An exoskeleton's leg swings outward by 90 degrees on an upright hinge, so that the wearer can get in from the side. This part is the hinge's axle.

- It runs through two blocks, each 60 mm high, with a 1 mm thrust washer between them.
- Each block has a PTFE-lined bush at both ends, 15 mm nominal bore and 15 mm long. Its 17 mm outside is sold slightly oversize, to press into an H7 hole in the block.
- A cap closes each end of the hinge and seats on the axle's end. Its M8 screw reaches 14 mm into the axle.
- The hinge must turn freely by hand once both caps are tight.
- In walking, up to 64 N m tries to bend one block away from the other.
- Use is indoors. 100 are needed a year.

The bending moment sets the material. At the joint between the blocks a 14.96 mm round sees 32 × 64,000 / (π × 14.96³) = 195 MPa, which suits 42CrMo4 and is too near the limit of a common aluminium.

The shaft is turned, then induction hardened and ground, because a PTFE lining lasts longest on a hard, smooth surface. The diameter is 0.04 mm under the nominal bore, so it slides in by hand.

The blocks and washer stack to 121 mm. The shaft is 121.2 mm long, so the caps tighten on its ends and leave the blocks 0.2 mm of play.

Each end has an M8 thread 16 mm deep for the 14 mm of screw. The middle stays solid, where the bending is highest. Chamfers of 0.8 mm lead the shaft through the four bushes without cutting their lining.

The part in build123d (millimetres):

```python
"""Hinge shaft."""

from build123d import *

PITCH = {3: 0.5, 4: 0.7, 5: 0.8, 6: 1, 8: 1.25}
BAR_H = 60
BUSH = (15, 17, 15)  # wrapped bush, ISO 3547, sold oversize for an H7 bore
THRUST = (15.2, 19, 1)
SHAFT_PLAY = 0.2
SHAFT_L = 2 * BAR_H + THRUST[2] + SHAFT_PLAY
CUT = Mode.SUBTRACT


def below(z, points):
    """Places on a face that looks down."""
    return [Pos(x, y, z) * Rot(180, 0, 0) for x, y in points]


def turned(profile):
    """A solid of revolution about z from (radius, z) corners."""
    return Solid.revolve(Face(Wire.make_polygon([(r, 0, z) for r, z in profile])), 360, Axis.Z)


def ring(bore, d, z0, z1, edge=0.0):
    outer = [(d / 2 - edge, z0), (d / 2, z0 + edge), (d / 2, z1 - edge), (d / 2 - edge, z1)] if edge else [(d / 2, z0), (d / 2, z1)]
    return [(bore / 2, z0), *outer, (bore / 2, z1)]


def holes(places, *wall):
    with Locations(*places):
        add(turned([(0, wall[0][1]), *wall, (0, wall[-1][1])]), mode=CUT)


def tap(places, m, depth, beyond=2):
    """A blind thread, with the core hole so many pitches beyond it."""
    core = (m - PITCH[m]) / 2
    holes(places, (m / 2, 0), (m / 2, -depth), (core, -depth), (core, -depth - beyond * PITCH[m]))


SHAFT_D, SHAFT_THREAD = BUSH[0] - 0.04, 16
HINGE_SHAFT = ring(0, SHAFT_D, 0, SHAFT_L, 0.8)

with BuildPart() as shaft:
    add(turned(HINGE_SHAFT))
    tap([Pos(0, 0, SHAFT_L), *below(0, [(0, 0)])], 8, SHAFT_THREAD)

result = shaft.part
```
